Near the top of a chiller's cabinet, a rail spans the two side panels behind the front panel. It keeps the insulated tank from sliding forward and holds the front panel's upper edge. Datum: cabinet centre at the rail's underside; x forward, y right seen from the front, mm.

- Side panels: inner faces 233 apart, round corners from x 178 forward. One M4 stud each at x 168, 11 down.
- Cover: one M4 screw through each side panel at x 124.5, 11 down.
- Tank insulation: radius 106 round (5,0). Tank and liquid weigh 5 kg and lean on the rail if the machine is tipped.
- Front panel: two upright tabs, 20 × 1, at (188,±69.6), reaching 4.5 up. The panel's folded edge lies 1 below the underside, from x 187.5 forward.
- Wire-tie mount: 4.8 hole at (140,−25).
- 2,000 a year, without a dedicated tool.

A flat strip between the side panels would give the screws nothing to hold, so the rail is a shallow channel. It is cut from 1.5 mm galvanised steel by laser, and two folds on the brake finish it.

The side flanges hang 21 mm below the underside. Each has a 4.8 mm hole for the panel's stud and a 5.4 mm hole for a pressed-in nut, which takes the cover's screw. They end at x 176 mm, just before the panels curve inward.

The rear edge is straight at x 111 mm, where it touches the insulation's round side. About 50 N from a leaning tank then acts in the plane of the sheet, where it is stiff.

The front edge has no flange. One folded down there would run into the front panel's own fold, 1 mm below. Two slots of 21 × 1.6 mm take the panel's tabs with 0.5 mm at each end and 0.3 mm on each face.

CAD program (build123d, mm):

```python
"""Front rail. It keeps the jacket, the tank's insulation, from sliding forward and takes the front panel's tabs"""

from math import radians, tan
from build123d import *

LENGTH, WIDTH, CORNER, BOTTOM, TOP = 400, 235, 22, 24, 516
SKIN, PLATE, SEAM = 1, 1.5, 0.4  # panels; trays; half the gap between two panels
HALF_L, HALF_W = LENGTH / 2, WIDTH / 2
END_W = 160
DOOR_X = -30
DOOR_SCREWS = 180
BASE_Z, SHELF_Z, RAIL_Z = BOTTOM + SKIN, 332.5, 510.5  # undersides of the trays
BAY_Z, SHELF_TOP = BASE_Z + PLATE, SHELF_Z + PLATE
FLANGE = 21
LIP_IN = 12
TAB_W = 20
END_TABS, TAB_SLOT = END_W - 2 * SEAM - TAB_W, (TAB_W + 1, 1.6)
APRON_SCREW_Y = 30
APRON_SCREW_Z = 319
END_SCREW_Y, LOW_SCREW_Z, MID_SCREW_Z, HIGH_SCREW_Z = 70, 36.5, 321.5, 487
STUD_X, BASE_STUD_X, SHELF_STUD_Z, GRILLE_SCREW_X, GRILLE_SCREW_Y = 168, 100, 346, 187, 40
COVER_W = 244
COVER_WALL = 3
DRAFT = 1
LOBE_X = 124.5
LOBE_Z = 491
LOBE_SCREW_Z = 499.5
LEDGE_Z = TOP + COVER_WALL
NOZZLE_X = -104
NOZZLE_Y = 46
BEZEL_Z = 430.5
FACE_X = 196.5
FACE_Z = 428.5
FACE_TILT = 7
BOSS_X = 60
STRAP_STUDS = 114
TANK_X = 5
TANK_R = 85
TANK_T = 1
JACKET = 20
JACKET_R = TANK_R + TANK_T + JACKET
PUMP_Z = 105
PUMP_FOOT = 3
PUMP_HOLES = [(x, y) for x in (29, 69) for y in (-44, 44)]
TIE_HOLE = 4.8
CONDENSER_X, CONDENSER_Z, CONDENSER_W = 158, (BAY_Z + SHELF_Z) / 2, 160
FIN_W = 56
TUBE_PITCH = 30
TUBE_ROWS = 8
PLENUM = 16
SHROUD_X = CONDENSER_X - FIN_W / 2 - PLENUM - SKIN
FAN_FLANGE = 5
FAN_HOLES = 124
DRIER_Y = 80
DRIER_L = 80
CLIP_REACH, CLIP_T = 20, 2  # the drier's P-clip
LANE_Y = 92
LANE_TIES = (-135, -50, 58)
ROWS = [CONDENSER_Z + TUBE_PITCH * ((TUBE_ROWS - 1) / 2 - k) for k in range(TUBE_ROWS)]
X, Y, Z = Vector(1, 0, 0), Vector(0, 1, 0), Vector(0, 0, 1)
FLIP = Rot(180, 0, 0)
LEFT, RIGHT = Plane(-Y * HALF_W, X, -Y).location, Plane(Y * HALF_W, -X, Y).location
FRONT, REAR = Plane(X * HALF_L, Y, X).location, Plane(-X * HALF_L, -Y, -X).location
FACE = FRONT * Pos(0, FACE_Z, FACE_X - HALF_L) * Rot(-FACE_TILT, 0, 0)
PUMP = Pos(NOZZLE_X, -NOZZLE_Y, PUMP_Z)
SHELF_EARTHS = [Pos(-170, 15, SHELF_TOP) * FLIP, Pos(-145, 25, SHELF_TOP) * FLIP, *[Pos(140, s * 100, SHELF_Z) for s in (1, -1)]]
PANEL_EARTHS = {"Rear panel-1": REAR * Pos(0, 320) * FLIP, "Left panel-1": LEFT * Pos(122, 405) * FLIP}  # these carry inlet and switch
EARTHS = [*[("Shelf-1", at, PLATE) for at in SHELF_EARTHS], *[(panel, at, SKIN) for panel, at in PANEL_EARTHS.items()]]
HOME = {"Base-1": Pos(0, 0, BASE_Z), "Shelf-1": Pos(0, 0, SHELF_Z), "Rail-1": Pos(0, 0, RAIL_Z),
        "Front rail-1": Pos(0, 0, RAIL_Z), "Cover-1": Pos(0, 0, LEDGE_Z), "Strap-1": FACE * Pos(-BOSS_X, 0), "Strap-2": FACE * Pos(BOSS_X, 0),
        "Left panel-1": LEFT, "Right panel-1": RIGHT, "Rear panel-1": REAR, "Front panel-1": FRONT, "Grille-1": FRONT,
        "Drain door-1": LEFT * Pos(DOOR_X, 0), "Vent door-1": RIGHT * Pos(-DOOR_X, 0),
        "End plate-1": Plane((CONDENSER_X, -CONDENSER_W / 2, CONDENSER_Z), X, -Y).location,
        "End plate-2": Plane((CONDENSER_X, CONDENSER_W / 2, CONDENSER_Z), X, Y).location,
        "Shroud-1": Plane((SHROUD_X, 0, CONDENSER_Z), -Y, -X).location}
FAN_SEAT = HOME["Shroud-1"]
DRIER_CLIP = FAN_SEAT * Pos(DRIER_L / 2 - DRIER_Y, ROWS[-1] - CONDENSER_Z)
SADDLES = {
    **{f"{side} {k}": ("Shelf-1", at) for side, s in (("left", -1), ("right", 1)) for k, at in enumerate(
        [*[Plane((x, s * LANE_Y, SHELF_Z), X, -Z) for x in LANE_TIES], Plane((116, s * 84, SHELF_TOP), X * 2 - Y * s, Z)], 1)},
    "compressor": ("Shelf-1", Plane((15, LANE_Y, SHELF_Z), X, -Z)),  # keeps the loom high over the hot discharge line
    "fan": ("Shelf-1", Plane((88, 48, SHELF_Z), Y, -Z)), "link": ("Shelf-1", Plane((160, 88, SHELF_TOP), Y, Z)),
    "pump 1": ("Shroud-1", Plane((SHROUD_X, -5, 272), Y, -X)), "pump 2": ("Shroud-1", Plane((SHROUD_X, 50, 294), Y + Z * 2, -X)),
    "probe 1": ("Shelf-1", Plane((66, -30, SHELF_Z), X * 3 - Y, -Z)), "probe 2": ("Front rail-1", Plane((140, -25, RAIL_Z), Y, -Z))}
SIDES = [("Left panel-1", "Drain door-1", LEFT, 1), ("Right panel-1", "Vent door-1", RIGHT, -1)]
ENDS, LAP = [("End plate-1", -1), ("End plate-2", 1)], SKIN + PLATE
LOBE_PROUD = COVER_W / 2 - HALF_W - (LOBE_SCREW_Z - 4 - LOBE_Z) * tan(radians(DRAFT))
FRAME_SCREWS = [  # toothed washers lock them, and cut through the paint to earth the panels
    *[(door, "Base-1", wall * Pos(s * DOOR_X + k * DOOR_SCREWS / 2, LOW_SCREW_Z), LAP) for _, door, wall, s in SIDES for k in (-1, 1)],
    *[("Rear panel-1", host, REAR * Pos(k * END_SCREW_Y, z), LAP)
      for host, z in (("Base-1", LOW_SCREW_Z), ("Shelf-1", MID_SCREW_Z), ("Rail-1", HIGH_SCREW_Z)) for k in (-1, 1)],
    *[("Front panel-1", "Shelf-1", FRONT * Pos(k * APRON_SCREW_Y, APRON_SCREW_Z, SKIN / 2 - LIP_IN), LAP) for k in (-1, 1)],  # behind the grille
    ("Drier clip-1", "Shroud-1", DRIER_CLIP * Pos(0, CLIP_REACH, CLIP_T), CLIP_T + SKIN),
    *[(held, end, Pos(CONDENSER_X + x, s * (CONDENSER_W / 2 - 10), z) * way, LAP)
      for held, z, way in (("Base-1", BASE_Z, FLIP), ("Shelf-1", SHELF_TOP, Pos())) for end, s in ENDS for x in (-26, 14)],
    *[("Shroud-1", end, FAN_SEAT * Pos(-s * (CONDENSER_W / 2 + 10), y), 2 * SKIN) for end, s in ENDS for y in (-80, 80)],
    *[("Fan frame-1", "Shroud-1", FAN_SEAT * Pos(x * FAN_HOLES / 2, y * FAN_HOLES / 2, FAN_FLANGE), FAN_FLANGE + SKIN)
      for x in (-1, 1) for y in (-1, 1)],
    *[("Pump-1", "Base-1", PUMP * Pos(x, y, BAY_Z + PUMP_FOOT - PUMP_Z), PUMP_FOOT + PLATE) for x, y in PUMP_HOLES]]
GRILLE_BOLTS = [("Grille-1", "Base-1", Pos(GRILLE_SCREW_X, k * GRILLE_SCREW_Y, BOTTOM) * FLIP, LAP) for k in (-1, 1)]  # for a flat spanner
COVER_SCREWS = [("Cover-1", rail, wall * Pos(s * k * LOBE_X, LOBE_SCREW_Z, LOBE_PROUD), LOBE_PROUD + LAP)
                for _, _, wall, s in SIDES for rail, k in (("Rail-1", -1), ("Front rail-1", 1))]
SCREWS = FRAME_SCREWS + GRILLE_BOLTS + COVER_SCREWS
CLINCHES = [(host, at * Pos(0, 0, -grip) * FLIP) for _, host, at, grip in SCREWS]
STUDS = [
    *[(panel, tray, wall * Pos(s * x, z) * FLIP) for panel, _, wall, s in SIDES
      for tray, x, z in (("Base-1", -STUD_X, LOW_SCREW_Z), ("Base-1", BASE_STUD_X, LOW_SCREW_Z),
                         ("Shelf-1", -STUD_X, SHELF_STUD_Z), ("Shelf-1", STUD_X, SHELF_STUD_Z),
                         ("Rail-1", -STUD_X, LOBE_SCREW_Z), ("Front rail-1", STUD_X, LOBE_SCREW_Z))],
    *[("Front panel-1", strap, FRONT * Pos(x, BEZEL_Z + k * STRAP_STUDS / 2) * FLIP)
      for strap, x in (("Strap-1", -BOSS_X), ("Strap-2", BOSS_X)) for k in (-1, 1)]]


def folded(points, t, radius=None):
    """The section of a bent sheet from its middle line. The inside radius is one thickness unless given."""
    with BuildSketch() as section:
        with BuildLine():
            FilletPolyline(*points, radius=(radius or t) + t / 2)
        trace(line_width=t)
    return section.sketch


def pierce(copy):
    """Cuts the holes for this copy's screws, clinch nuts, studs and tie mounts in the part being built."""
    for d, places in ((4.5, [at for held, _, at, _ in SCREWS if held == copy]), (5.4, [at for host, at in CLINCHES if host == copy]),
                      (4, [at for panel, _, at in STUDS if panel == copy] + [at for host, at, _ in EARTHS if host == copy]),
                      (4.8, [at for _, tray, at in STUDS if tray == copy]),
                      (TIE_HOLE, [at.location for host, at in SADDLES.values() if host == copy])):
        if places:
            holes(d, *[HOME[copy].inverse() * at for at in places])


def holes(d, *places):
    with Locations(*places):
        Cylinder(d / 2, 12, mode=Mode.SUBTRACT)


def windows(size, *places):
    with Locations(*places):
        Box(*size, 6, mode=Mode.SUBTRACT)


def tray(side, rear, front):
    """A floor that fills the cabinet, with flanges that end at these heights"""
    x, y, mid = HALF_L - SKIN - PLATE / 2, HALF_W - SKIN - PLATE / 2, PLATE / 2
    with BuildPart() as pan:
        with BuildSketch():
            RectangleRounded(2 * x - 3 * PLATE, 2 * y - 3 * PLATE, CORNER - 4)
        extrude(amount=PLATE)
        with BuildSketch(Plane.YZ):
            add(folded([(-y, side), (-y, mid), (y, mid), (y, side)], PLATE))
        extrude(amount=HALF_L - CORNER - 2, both=True)
        with BuildSketch(Plane.XZ):
            add(folded([(-x, rear), (-x, mid), (x, mid), (x, front)], PLATE))
        extrude(amount=HALF_W - CORNER - 2, both=True)
    return pan.part


def end_slots():
    windows(TAB_SLOT[::-1], *[(HALF_L - LIP_IN, k * END_TABS / 2) for k in (-1, 1)])


with BuildPart() as rail:
    add(tray(-FLANGE, -FLANGE, -FLANGE))
    split(bisect_by=Plane.YZ.offset(TANK_X + JACKET_R))
    split(bisect_by=Plane.YZ.offset(HALF_L - SKIN - 2 * PLATE), keep=Keep.BOTTOM)
    end_slots()
    pierce("Front rail-1")

result = rail.part
```
